Keep the operator's shoes away from a 250 × 60 mm wheel on a walk-behind machine of some 620 kg. From the wheel's centre, the floor is 125 mm down; a 40 mm washer on the axle reaches 41 mm outboard, and the axle's end 51 mm, which the guard may not pass. Two 10 mm chassis plates, one ahead and one behind, have their outer faces 133 mm from the centre. They offer M6 threads 44 mm inboard of the wheel's middle, 16 and 42 mm below the centre. The floor is wet and gritty, and 160 guards a year are needed for both sides of the machine.

One blank of 3 mm S235 does the job: a flat outer face with a leg folded back at each end. The legs lap the outer faces of the chassis plates and take two M6 screws each, so they pass 8 mm clear of the tread.

The face stands 9 mm outside the tread and ends 18 mm above the floor, too low for a shoe to slip under. Above the axle it becomes a half disc of 130 mm radius, 5 mm more than the wheel. A 44 mm eye lets the axle's washer and nut through. Six 24 mm holes surround it.

Front and rear are alike, so the same guard, turned round, fits the other side. At 160 a year, laser cutting and two folds need no special die. Powder coating protects it from the wet.

The part in CadQuery (millimetres):

```python
"""Wheel guard. About the wheel's centre, with +y outward."""

import cadquery as cq

TRAY = 3
M6 = 6
CLEAR = {M6: 6.6}
WHEEL_D = 250
AXLE_Z = WHEEL_D / 2
GUARD_R, GUARD_OUT, GUARD_DEEP, GUARD_LOW = 130, 42, 96, 18
GUARD_HOLE, GUARD_HOLES_R, GUARD_EYE = 24, 58, 44
EAR_X = GUARD_R + TRAY
EAR_OUT = -34
EAR_HOLES_Z = (83, 109)
EAR_HOLE_OUT = EAR_OUT - 10

half, inner = EAR_X + TRAY, GUARD_OUT - GUARD_DEEP


def block(half_width, out, radius):
    """A block from the ears' inner ends to out, with its two outward upright edges rounded."""
    return (
        cq.Workplane("XY")
        .box(2 * half_width, out - inner, AXLE_Z - GUARD_LOW, centered=(True, False, False))
        .translate((0, inner, GUARD_LOW - AXLE_Z))
        .edges("|Z and >Y")
        .fillet(radius)
    )


guard = block(half, GUARD_OUT, 2 * TRAY).cut(block(EAR_X, GUARD_OUT - TRAY, TRAY))

face = cq.Workplane("XZ", origin=(0, GUARD_OUT, 0))
guard = guard.union(
    face.moveTo(GUARD_R, 0)
    .threePointArc((0, GUARD_R), (-GUARD_R, 0))
    .close()
    .extrude(TRAY)
)
guard = guard.cut(face.circle(GUARD_EYE / 2).extrude(TRAY))
guard = guard.cut(
    face.polarArray(GUARD_HOLES_R, 30, 360, 6).circle(GUARD_HOLE / 2).extrude(TRAY)
)
guard = guard.cut(
    cq.Workplane("YZ")
    .pushPoints([(EAR_HOLE_OUT, z - AXLE_Z) for z in EAR_HOLES_Z])
    .circle(CLEAR[M6] / 2)
    .extrude(half, both=True)
)

result = guard
```
